The lowest part of a robot's sensor tower needs a black front. Two cameras and a lidar look out through or past it.

Datum: the tower's centre line and the floor; "aft" is toward the robot's rear.
- A frame surrounds it on three sides, up to height 250: inside faces 145 mm either side, bottom at 38, corner radius 19. Another panel begins at 272.
- Mounting faces with M4 nuts lie 5 mm behind the tower's outer plane, at 128 mm either side at height 190, and at 35 and 72 mm forward at height 55.
- Cameras stand 103 mm aft at heights 128 (looking 15° down) and 250 (level), both turned 5° aft. Each lens tip is 12 mm behind the outer plane and sees 12° sideways and 15° up and down.
- The lidar's beam passes at height 256, everywhere forward of 42 mm aft.
- Shoes and trolleys knock it. No screw head may stand proud.
- 250 a year.

This is a flat outline with holes, so I rout it from 5 mm black ABS sheet, coloured right through so that scratches stay black. No tool is needed. Five millimetres fill the depth to the mounting faces and leave 2.7 mm under the four countersunk M4 heads.

The outline keeps 0.5 mm from the frame. Its top stops at 250 for most of the width, which opens a slot for the lidar. Only the part more than 74 mm aft rises to 271.4, to surround the upper camera. The beam needs the slot as far as 42 mm aft, so it has 32 mm to spare.

The camera ports are 20 mm wide. The level one is 22 mm high and the tilted one 34 mm, because its view crosses the sheet at a slant. Their outer edges are chamfered 1.5 mm.

The model, in CadQuery:

```python
"""Foot panel.

x points into the robot, and the panel's outer plane lies at x = -282. y runs forward from the tower's centre line, z up from the floor.
"""

import cadquery as cq

WALL = 3  # of the frame
RING_Z = 270
TOWER_OUT = -282
TOWER_HALF = 148
FOOT_Z = 35
FOOT_TOP = 250
FOOT_R = 22
SILL_SCREW_Y = (35, 72)
FACE_T = 5
FACE_HALF = TOWER_HALF - WALL - 0.5
LIDAR_SLOT_Y = -74  # the slot through the black face ends here
LAMP_Y = 47
CAMERA_Y = LAMP_Y - 150
PORT_W = 20
CAMERAS = [(128, -15), (250, 0)]
CLEAR = {3: 3.4, 4: 4.5, 5: 5.5, 6: 6.6, 8: 9}
FOOT_LEVEL = 190
FACE_SCREW_Y = 128
BRACKET_HOLE = 17

FACE_Z, FACE_CHAMFER, COUNTERSINK = RING_Z + 2, 1.5, 9.1
FOOT_SCREWS = [(y, FOOT_LEVEL) for y in (-FACE_SCREW_Y, FACE_SCREW_Y)]
FOOT_SCREWS += [(y, FOOT_Z + WALL + BRACKET_HOLE) for y in SILL_SCREW_Y]


def foot_panel_outline():
    """The panel's corners as (y, z, radius)."""
    low, radius, top = FOOT_Z + WALL + 0.5, FOOT_R - WALL - 0.5, FACE_Z - 0.6
    return [(-FACE_HALF, top, 1), (-FACE_HALF, low, radius), (FACE_HALF, low, radius), (FACE_HALF, FOOT_TOP, 2), (LIDAR_SLOT_Y, FOOT_TOP, 8), (LIDAR_SLOT_Y, top, 1)]


corners = foot_panel_outline()

panel = (
    cq.Workplane("YZ", origin=(TOWER_OUT, 0, 0))
    .polyline([(y, z) for y, z, _ in corners])
    .close()
    .extrude(FACE_T)
)
for y, z, radius in corners:
    corner = cq.selectors.NearestToPointSelector((TOWER_OUT + FACE_T / 2, y, z))
    panel = panel.edges("|X").edges(corner).fillet(radius)

# camera openings
for z, tilt in CAMERAS:
    opening = (
        cq.Workplane("YZ", origin=(TOWER_OUT, CAMERA_Y, z))
        .rect(PORT_W, PORT_W + 2 + round(0.8 * abs(tilt)))
        .extrude(FACE_T)
        .edges("|X")
        .fillet(PORT_W / 2 - 1)
    )
    panel = panel.cut(opening)

rims = [e for wire in panel.faces("<X").val().innerWires() for e in wire.Edges()]
panel = panel.newObject(rims).chamfer(FACE_CHAMFER)

# screws, countersunk from the outside
result = (
    panel.copyWorkplane(cq.Workplane("ZY", origin=(TOWER_OUT, 0, 0)))
    .pushPoints([(z, y) for y, z in FOOT_SCREWS])
    .cskHole(CLEAR[4], COUNTERSINK, 90)
)
```
